- Datum: middle of the post head's top, x towards the far post, z up.
- The part carries the swinging holder of an outdoor drop-out fuse, and lets a lineman lift it out with a stick.
- Holder's pin: 11.95 mm across, 64 mm long, working at x = -10, z = 60. To come out it moves 22 mm at 12 degrees above horizontal, then straight up. It must not lift straight out of its working place.
- Hubs on the pin: 52 mm across, turning between the supports.
- Two 6.5 mm studs on the holder, 60 mm over their ends, swing at 34.25 mm radius about the pin. Over the last 6 degrees of closing, down to 11 degrees above horizontal, they need side guidance.
- Contact spring: pushes with 68 N towards +x, on an M5 pin through x = 59, z = 63.4, tilted 10 degrees.
- A steel stop, 54 mm wide, x = -22 to 22, is welded to it at the bottom.
- Drop: about 5 kN on the pin, towards -x and 41 degrees above horizontal, as the holder's heel lands on the stop.
- Outdoors; 3,000 a year.

Both ends of the pin need a slot in line, and the spring needs a wall. One channel of 3 mm S355 gives all three: two cheeks 54 mm apart inside, and a back wall. It is laser-cut flat and folded in a U tool, so the slots come from one blank. It is galvanised only after the stop is welded in, as zinc spoils the weld and gives off harmful fumes.

Each slot is 12.6 mm wide, 0.65 mm over the pin, which leaves play for zinc and dirt. It runs at 12 degrees under a jaw about 15 mm long, then opens upwards, so the pin can leave only after it has slid out from under the jaw. In a drop each cheek takes 2.5 kN: over 12 x 3 mm that is a bearing pressure of about 70 MPa. Bending is harder on it. About 2 kN of the load is square to the slot and pushes the jaw up, 13.2 mm from the middle of the 13.9 mm of cheek behind the slot's closed end. That is 26 N·m, and with the pull about 320 MPa, against a yield of 355 MPa. The slot's round end raises it to about 480 MPa at the very edge, so a hard drop can yield the edge a little; the whole section gives way only at about 51 N·m.

Beyond the slot the cheek's edge is an arc of 37.8 mm radius about the pin. It passes the studs' outer side, at 37.5 mm, with 0.3 mm of play. The back wall leans at 80 degrees, square to the spring's pin, with a 5.5 mm hole for it.

The model, in FreeCAD:

```python
"""Hinge bracket."""

import math

import FreeCAD as App
import Part
from FreeCAD import Vector


def along(length, angle, left=0):
    """A point of the side view (XZ): so far along a direction, and so far to the left of it."""
    a = math.radians(angle)
    return Vector(length * math.cos(a) - left * math.sin(a), 0, length * math.sin(a) + left * math.cos(a))


M5_HOLE = 5.5
BRACKET_W = 60
BRACKET_T = 3
FLOOR_HALF = 22
TRUNNION, SLOT_W, SLOT_ANGLE, JAW, JAW_H = Vector(-10, 0, 60), 12.6, 12, 15.5, 23
MOUTH, SHOE_TRACK, TRACK_TO = Vector(31, 0, 89), 37.8, 17  # an arc about the holder's pin guides the holder's two studs
WALL_FOOT, WALL_ANGLE, WALL_LENGTH, HINGE_GUIDE = Vector(52, 0, 24), 80, 68, 40
EDGE_FOOT, EDGE_ANGLE, KNEE = Vector(-FLOOR_HALF, 0, 7), 99, Vector(36, 0, 13)


def on_wall(up, inward):
    return WALL_FOOT + along(up, WALL_ANGLE, inward)


def corners(plate, *points):
    """The edges across the plate's thickness at these points of the side view."""
    return [e for e in plate.Edges
            if any(math.hypot(e.CenterOfMass.x - p.x, e.CenterOfMass.z - p.z) < 0.01 for p in points)]


def flange(start, end, thickness, length):
    """A flange folded inward (+Y) from the side plate, which lies to the left of start-end. Inner radius = thickness."""
    way = end - start
    left = Vector(-way.z, 0, way.x).normalize()

    def at(x, y):
        return start + left * x + Vector(0, y, 0)

    bend = 2 * thickness
    outer = bend - bend * math.sqrt(0.5)
    inner = bend - thickness * math.sqrt(0.5)
    profile = Part.Wire([
        Part.Arc(at(bend, 0), at(outer, outer), at(0, bend)).toShape(),
        Part.LineSegment(at(0, bend), at(0, length)).toShape(),
        Part.LineSegment(at(0, length), at(thickness, length)).toShape(),
        Part.LineSegment(at(thickness, length), at(thickness, bend)).toShape(),
        Part.Arc(at(thickness, bend), at(inner, inner), at(bend, thickness)).toShape(),
        Part.LineSegment(at(bend, thickness), at(bend, 0)).toShape(),
    ])
    return Part.Face(profile).extrude(way)


def cheek():
    """Side plate of the hinge bracket, with the J-slot."""
    def slot(x, left):
        return TRUNNION + along(x, SLOT_ANGLE, left)

    half, bend = SLOT_W / 2, 2 * BRACKET_T
    track = [slot((SHOE_TRACK ** 2 - half ** 2) ** 0.5, -half), TRUNNION + along(SHOE_TRACK, TRACK_TO)]
    track_mid = TRUNNION + ((track[0] + track[1]) * 0.5 - TRUNNION).normalize() * SHOE_TRACK

    # the shoulder is where the back edge reaches the jaw's height above the slot
    up = along(1, SLOT_ANGLE + 90)
    rise = (JAW_H - (EDGE_FOOT - TRUNNION).dot(up)) / along(1, EDGE_ANGLE).dot(up)
    shoulder = EDGE_FOOT + along(rise, EDGE_ANGLE)

    jaw, sole = [slot(JAW - 1, half), slot(JAW + 2, JAW_H)], [EDGE_FOOT, Vector(FLOOR_HALF, 0, EDGE_FOOT.z), KNEE]
    outline = Part.makePolygon([slot(0, half), *jaw, shoulder, *sole,
                                on_wall(0, bend), on_wall(WALL_LENGTH, bend), MOUTH, track[1]])
    profile = Part.Wire(outline.Edges + [
        Part.Arc(track[1], track_mid, track[0]).toShape(),
        Part.LineSegment(track[0], slot(0, -half)).toShape(),
        Part.Arc(slot(0, -half), slot(-half, 0), slot(0, half)).toShape(),
    ])
    plate = Part.Face(profile).extrude(Vector(0, BRACKET_T, 0))
    plate = plate.makeFillet(12, corners(plate, shoulder))
    plate = plate.makeFillet(3, corners(plate, *sole, MOUTH, *jaw))
    plate = plate.makeFillet(2, corners(plate, track[0]))
    return plate


side = BRACKET_W / 2
half_bracket = cheek().fuse(flange(WALL_FOOT, on_wall(WALL_LENGTH, 0), BRACKET_T, side))
other_half = half_bracket.mirror(Vector(0, side, 0), Vector(0, 1, 0))
bracket = half_bracket.fuse(other_half).removeSplitter()
bracket = bracket.translated(Vector(0, -side, 0))

hole = Part.makeCylinder(M5_HOLE / 2, 3 * BRACKET_T, on_wall(HINGE_GUIDE, -BRACKET_T), along(1, WALL_ANGLE + 90))
bracket = bracket.cut(hole)

result = bracket
Part.show(result)
```
